A robot hand stands on a thin steel tube, 20 mm outside and 18.8 mm inside. Each end of the tube needs an end piece by which it is screwed to a flat 2 mm sheet part. There are two per robot, 600 a year.

Datum: the face that meets the sheet, with z along the tube. The sheet has an 8 mm centre hole and two M3 clearance holes at y ±7; M3 x 8 screws come through it. The tube has two 3.2 mm side holes, facing each other along x, 8.5 mm from its end, for M3 x 6 screws.

The worst load is 5.5 N m about x, at the lower end when the wrist stalls. The joint must not turn or work loose, and the tube must stand central on the sheet. Indoor use.

The tube wall is too thin to thread, so the plug supplies the thread. It is turned from 6061 bar, with the seat and pilot finished in a second chucking.

An 18.6 mm spigot, 17 mm long, leaves 0.1 mm all round for epoxy. A 1 mm rim of the tube's own diameter covers the tube's end and gives a seat 20 mm across. A 7.8 mm pilot, 1.5 mm high, centres it in the sheet's hole without coming through.

Under 5.5 N m the seat pivots on its rim, and the far screw takes 5,500 × 17 / (3² + 17²) = 314 N, or 62 MPa in an M3. The screw has 6 mm of thread in a hole tapped 7 mm deep.

A tapped cross hole 9.5 mm below the face meets the tube's side holes. Its screws back up the epoxy against turning.

The part in build123d (millimetres):

```python
"""Post plug."""

from build123d import *

M3 = 3
HUB_PCD = 14
POST_D = 20
PLUG_D, PLUG_L, PLUG_RIM, PILOT_D, PILOT_H = 18.6, 18, 1, 7.8, 1.5  # bedded in 0.1 of epoxy
PLUG_TAP = 7
SIDE_SCREW_DROP = 9.5
LEAD_IN = 0.5


def hub_holes(x=0, y=0):
    return [(x + i * HUB_PCD / 2, y + j * HUB_PCD / 2) for i, j in ((-1, 0), (1, 0), (0, -1), (0, 1))]


PLUG_PROFILE = [(PLUG_D / 2 - LEAD_IN, -PLUG_L), (PLUG_D / 2, LEAD_IN - PLUG_L), (PLUG_D / 2, -PLUG_RIM), (POST_D / 2, -PLUG_RIM),
                (POST_D / 2, 0), (PILOT_D / 2, 0), (PILOT_D / 2, PILOT_H - LEAD_IN), (PILOT_D / 2 - LEAD_IN, PILOT_H)]

with BuildPart() as plug:
    with BuildSketch(Plane.XZ):
        Polygon((0, -PLUG_L), *PLUG_PROFILE, (0, PILOT_H), align=None)
    revolve(axis=Axis.Z)
    with BuildSketch():
        with Locations(*hub_holes()[2:]):
            Circle(M3 / 2)
    extrude(amount=-PLUG_TAP, mode=Mode.SUBTRACT)
    with BuildSketch(Plane.YZ):
        with Locations((0, -SIDE_SCREW_DROP)):
            Circle(M3 / 2)
    extrude(amount=POST_D, both=True, mode=Mode.SUBTRACT)

result = plug.part
```
